Design the cross member that ties the two landing legs of a 25 kg unmanned helicopter to its floor. Two sit in each aircraft, so we need 20 a year.

Measure from the aircraft's centreline. The top lies against the flat floor, 2 mm thick. Two M4 screws, 26 to either side, go up through member and floor into threaded blocks. Above the floor, the side frames stand 40 to either side. Each leg is a 5 mm plate that lies flat against the underside, with M5 screws coming up through it at 54 and 110. A flat electronics box, 56 wide, is strapped against the underside in the middle, so nothing may stand out there.

In a 3 g touchdown each leg brings 220 N upward to this member, acting 253 from the centreline. It works outdoors in rain. Weight matters.

The leg levers on its two screws: at the outer one it pushes up with 220 x (253 - 54) / 56 = 780 N. That bending sizes the bar, which is 20 wide, 10 high and 240 long, so that it ends 10 beyond the outer screws.

Between the screws of each leg, a window 11 wide saves weight and leaves two webs of 4.5. Where the window reaches full width, 66 from the middle, they see 780 x 44 / 150 = 229 MPa. That is about half the yield of 7075-T6, but nearly all that 6061-T6 offers, so the bar is 7075. Left bare, this alloy pits in rain, above all round the steel screws, so the bar is anodised, 10 micrometres thick, and sealed, after milling and before it is fitted. Half of the layer grows outward, which takes 0.02 off the pitch diameter of the M5 threads; a 6H thread and a 6g screw leave 0.024 between them. The screws can scrape the layer inside the threads, so they go in with medium thread locker, which keeps the water out.

The M5 threads are cut through the full 10 mm, which saves nuts above the floor. The M4 heads are 4 high and sink into counterbores 8 across and 5 deep, clear of the electronics box. Milling from plate suits this: every hole and window is upright, and the window corners have a radius of 5.2 for a 10 mm cutter.

The part in FreeCAD (millimetres):

```python
"""Leg beam."""

import FreeCAD as App
import Part
from FreeCAD import Vector

SIDES = (-1, 1)
CLEAR = {2.5: 2.9, 3: 3.4, 4: 4.5, 5: 5.5, 6: 6.6, 8: 9}


def hole(d, depth, y):
    """A hole drilled up from the underside, on the beam's centre line."""
    return Part.makeCylinder(d / 2, depth, Vector(0, y, 0))


def block(x0, x1, y0, y1, z0, z1, radius):
    """A box between its faces, with its upright edges rounded."""
    box = Part.makeBox(x1 - x0, y1 - y0, z1 - z0, Vector(x0, y0, z0))
    upright = [e for e in box.Edges if abs(e.CenterOfMass.z - (z0 + z1) / 2) < 1e-6]
    return box.makeFillet(radius, upright)


LEG_BOLTS_Y = (54, 110)
BEAM_W = 20
BEAM_H = 10
BEAM_L = 240
BEAM_WINDOW = 11
BLOCK_HOLES = 26


def make_leg_beam():
    """Milled from 7075-T6, then anodised 10 micrometres thick and sealed."""
    beam = block(-BEAM_W / 2, BEAM_W / 2, -BEAM_L / 2, BEAM_L / 2, 0, BEAM_H, 5)
    cuts = [hole(5, BEAM_H, k * y) for k in SIDES for y in LEG_BOLTS_Y]
    for k in SIDES:
        cuts.append(hole(CLEAR[4], BEAM_H, k * BLOCK_HOLES))
        cuts.append(hole(8, 5, k * BLOCK_HOLES))
    for k in SIDES:
        y0, y1 = sorted((k * (LEG_BOLTS_Y[0] + 7), k * (LEG_BOLTS_Y[1] - 7)))
        cuts.append(block(-BEAM_WINDOW / 2, BEAM_WINDOW / 2, y0, y1, 0, BEAM_H, 5.2))
    for tool in cuts:
        beam = beam.cut(tool)
    return beam.removeSplitter()


result = make_leg_beam()
Part.show(result)
```
